Please design a lock's turning core (50,000 a year; outdoors, -40 to +80 °C). Depths in mm from the visible face:

- Cap: 0.4 thick, 18.2 bore, folded in behind the core's head at 5.6; a 3.1 wide notch on top, from 4.1 back, must fix its angle.
- Shutter: 11.4 wide, 4.8 high, swings inward on a 1 x 14 pin, 1.25 deep and 2.7 below centre.
- O-ring 16 x 1.5 in an 18.6 seat, 6.7 to 8.0, pushed on from behind.
- Sleeve: 14 bore, 8.5 to 31.
- Key: blade 8 x 3, 29 long; its 10 wide shoulder stops at 6.3.
- Eight wafers, 1 x 6.4, centred at 10.6 and every 2.8 after, sprung alternately left and right by 1.7 mm coils set 4.1 off centre.
- Driver: 35.6 to 37.5, on flats 11 apart, 0.6 N m.
- Ring and arm: 6.1 bores, ending at 42.5 under a DIN 6799 size 4 clip.

Eight cross slots and a keyway make this a die casting. Zinc fills the 1.6 mm webs between slots, and the die parts along the axis so that slots and spring pockets lie along its pull.

The keyway, 8.14 x 3.14, opens to the left and right in turn between the wafers. The die can then form it, while the ribs still guide both edges of the blade. It ends at 35.3, which stops the key's tip. An 11 x 4.4 mouth funnels the tip in.

The shank is 13.86 mm, for 0.14 of running clearance. The 16 mm neck is turned, since a parting line would cut the seal. Its end has a 20° lead-in, 0.25 deep, for the O-ring, which is squeezed by 0.2.

The head is hollowed for the shutter and slotted for its pin. A 3 mm lug fits the cap's notch. Behind the flats, a 5.9 mm tail carries the ring and arm, with a 4 mm groove for the clip.

The model, in FreeCAD:

```python
"""Core."""

from math import radians, tan
import FreeCAD as App
import Part
from FreeCAD import Vector

DRAFT = 1
PLAY = 0.1
CAST_FIT, STOCK_FIT = 0.2, 0.15  # clearance of a cast hole on a cast piece, and on strip or a pin
BLADE_L = 29
CODE, FIRST_CUT, PITCH = (2, 3, 1, 3, 4, 2, 3, 2), 4.3, 2.8  # cuts 1 to 4; neighbours differ by two at most
CAP_R = 9.5
CAP_L = 6
CAP_T = 0.4
CAP_CORNER = 1.3
CAP_KEY_W, CAP_KEY_FRONT = 3, 4.2
SHUTTER_T = 0.3
KNUCKLE_R = 0.55
HINGE_D, HINGE_L, HINGE_Z = 1, 14, -2.7
MOUTH_W, MOUTH_Z, HOLLOWS_Z = 11.8, (-3.7, 2.5), (5.3, -6)
BORE_R, CORE_R, NECK_R, NECK_END = 7, 6.93, 8, 8.5
NECK_LEAD_L, NECK_LEAD_ANGLE, NECK_ROUND = 0.7, 20, 0.2  # the O-ring's lead-in, ISO 3601-2
KEY_HOME, KEYWAY = 6.3, (8.14, 3.14)  # takes the 8 x 3 blade
LEAD_IN, LEAD_IN_L = (11, 4.4), 2.8
FLATS_FRONT, FLATS, TAIL_END = 35.5, 11, 45.4
WAFER_T = 1
WAFER_W = 6.4
POCKET_D, POCKET_Z, POCKET_FLOOR = 2.1, 4.1, -3.6
REAR = 37.5
RING_BACK = 40
ARM_T = 2.5
PIN_RUN = 5.9
GROOVE_D = 4
GROOVE_W = 0.75

CUTS = [KEY_HOME + FIRST_CUT + k * PITCH for k in range(len(CODE))]
HINGE_Y = CAP_T + SHUTTER_T + KNUCKLE_R
NECK_LEAD = [(NECK_R, NECK_END - PLAY - NECK_LEAD_L), (NECK_R - NECK_LEAD_L * tan(radians(NECK_LEAD_ANGLE)), NECK_END - PLAY)]
ARM_BACK = RING_BACK + ARM_T


def flared(x0, x1, y0, y1, width):
    """A room from y0 to y1, of the given size at x0, that widens towards x1 with draft."""
    depth = abs(x1 - x0)
    growth = depth * tan(radians(0.5))
    a, b = (y1 - y0) / 2, width / 2
    room = Part.makeWedge(-a, 0, -b, -b - growth, -a - growth, a, depth, b, b + growth, a + growth)
    turn = App.Rotation(Vector(0, 0, 1), -90 if x1 > x0 else 90)
    room.Placement = App.Placement(Vector(x0, (y0 + y1) / 2, 0), turn)
    return room


def spring_pocket():
    depth = CORE_R - POCKET_FLOOR
    return Part.makeCone(
        POCKET_D / 2, POCKET_D / 2 - depth * tan(radians(0.5)), depth, Vector(CORE_R, 0, POCKET_Z), Vector(-1, 0, 0)
    )


def rectangle(y, size_x, size_z):
    x, z = size_x / 2, size_z / 2
    return Part.makePolygon([Vector(-x, y, -z), Vector(x, y, -z), Vector(x, y, z), Vector(-x, y, z), Vector(-x, y, -z)])


def slot(y, z, length, r):
    """The outline of a slot along x; length is that of its straight sides."""
    x = length / 2
    return Part.Wire([
        Part.LineSegment(Vector(-x, y, z - r), Vector(x, y, z - r)).toShape(),
        Part.Arc(Vector(x, y, z - r), Vector(x + r, y, z), Vector(x, y, z + r)).toShape(),
        Part.LineSegment(Vector(x, y, z + r), Vector(-x, y, z + r)).toShape(),
        Part.Arc(Vector(-x, y, z + r), Vector(-x - r, y, z), Vector(-x, y, z - r)).toShape(),
    ])


def keyway():
    """Its funnelled mouth, and then a stretch behind each wafer. These open to either side in turn, so that the ribs guide both edges
    of the key. The end of the last stretch stops the key's tip."""
    depths = CUTS + [KEY_HOME + BLADE_L]
    funnel_end = KEY_HOME + LEAD_IN_L
    funnel = Part.makeLoft([rectangle(KEY_HOME, *LEAD_IN), rectangle(funnel_end, *KEYWAY)], True)
    throat = Part.makeBox(
        KEYWAY[0], depths[0] - WAFER_T / 2 - funnel_end, KEYWAY[1], Vector(-KEYWAY[0] / 2, funnel_end, -KEYWAY[1] / 2)
    )
    rooms = [funnel.fuse(throat)]
    for k, (start, end) in enumerate(zip(depths, depths[1:])):
        side = (-1) ** k
        rooms.append(flared(-side * KEYWAY[0] / 2, side * BORE_R, start, end, KEYWAY[1]))
    return rooms


head, shoulder, tail, groove = CAP_R - CAP_T, CAP_L - CAP_T, PIN_RUN / 2, ARM_BACK

slot_t, slot_w = WAFER_T + STOCK_FIT, WAFER_W + STOCK_FIT
wafer_slot = (
    flared(0, BORE_R, -slot_t / 2, slot_t / 2, slot_w)
    .fuse(flared(0, -BORE_R, -slot_t / 2, slot_t / 2, slot_w))
    .fuse(spring_pocket())
)

profile = [
    (0, CAP_T), (head - 0.9, CAP_T), (head, CAP_CORNER), (head, shoulder - 0.4), (head - 0.4, shoulder), (NECK_R, shoulder),
    *NECK_LEAD, (CORE_R, NECK_END), (CORE_R, REAR - 0.25), (tail, REAR), (tail, groove), (GROOVE_D / 2, groove),
    (GROOVE_D / 2, groove + GROOVE_W), (tail, groove + GROOVE_W),
    (tail, TAIL_END - 0.4), (tail - 0.4, TAIL_END), (0, TAIL_END), (0, CAP_T),
]
core = Part.Face(Part.makePolygon([Vector(x, y, 0) for x, y in profile])).revolve(Vector(0, 0, 0), Vector(0, 1, 0), 360)
neck_edges = [
    e for e in core.Edges
    if not e.Degenerated
    and isinstance(e.Curve, Part.Circle)
    and NECK_LEAD[0][1] - PLAY < e.Curve.Center.y < NECK_END - PLAY / 2
]
core = core.makeFillet(NECK_ROUND, neck_edges)

# A lug in the cap's notch keeps its slot in line with the keyway
lug_l = shoulder - CAP_KEY_FRONT
lug = Part.makeBox(CAP_KEY_W, lug_l, CAP_R + 1, Vector(-CAP_KEY_W / 2, CAP_KEY_FRONT, 0)).common(
    Part.makeCylinder(CAP_R, lug_l, Vector(0, shoulder, 0), Vector(0, -1, 0))
)
core = core.fuse(lug).removeSplitter()

# Two flats turn the driver; the keyway's last stretch runs out into one of them
for x in (FLATS / 2, -BORE_R):
    core = core.cut(
        Part.makeBox(BORE_R - FLATS / 2, REAR - FLATS_FRONT, 2 * BORE_R, Vector(x, FLATS_FRONT, -BORE_R))
    )
core = core.cut(flared(-FLATS / 2, -BORE_R, KEY_HOME + BLADE_L, REAR, KEYWAY[1] + CAST_FIT))

# In the head: room for the shutter, the slot for its pin, and two hollows that even the wall
mouth_x = MOUTH_W / 2
draft = (KEY_HOME - CAP_T) * tan(radians(DRAFT))
core = core.cut(
    Part.makeWedge(
        -mouth_x, CAP_T, MOUTH_Z[0], MOUTH_Z[0] + draft, -mouth_x + draft,
        mouth_x, KEY_HOME, MOUTH_Z[1], MOUTH_Z[1] - draft, mouth_x - draft,
    )
)
hinge_w, hinge_l = HINGE_D + STOCK_FIT, HINGE_L + 2 * PLAY
core = core.cut(
    Part.makeBox(hinge_l, HINGE_Y + hinge_w / 2 - CAP_T, hinge_w, Vector(-hinge_l / 2, CAP_T, HINGE_Z - hinge_w / 2))
)
hollow_end = shoulder - 1.1
hollow_r = 2.2 / 2
for z in HOLLOWS_Z:
    core = core.cut(
        Part.makeLoft(
            [
                slot(CAP_T, z, 7 - 2.2, hollow_r),
                slot(hollow_end, z, 7 - 2.2, hollow_r - (hollow_end - CAP_T) * tan(radians(2))),
            ],
            True,
            True,
        )
    )

for room in keyway():
    core = core.cut(room)
for k, depth in enumerate(CUTS):
    core = core.cut(wafer_slot.rotated(Vector(0, 0, 0), Vector(0, 1, 0), 180 * (k % 2)).translated(Vector(0, depth, 0)))

result = core
Part.show(result)
```
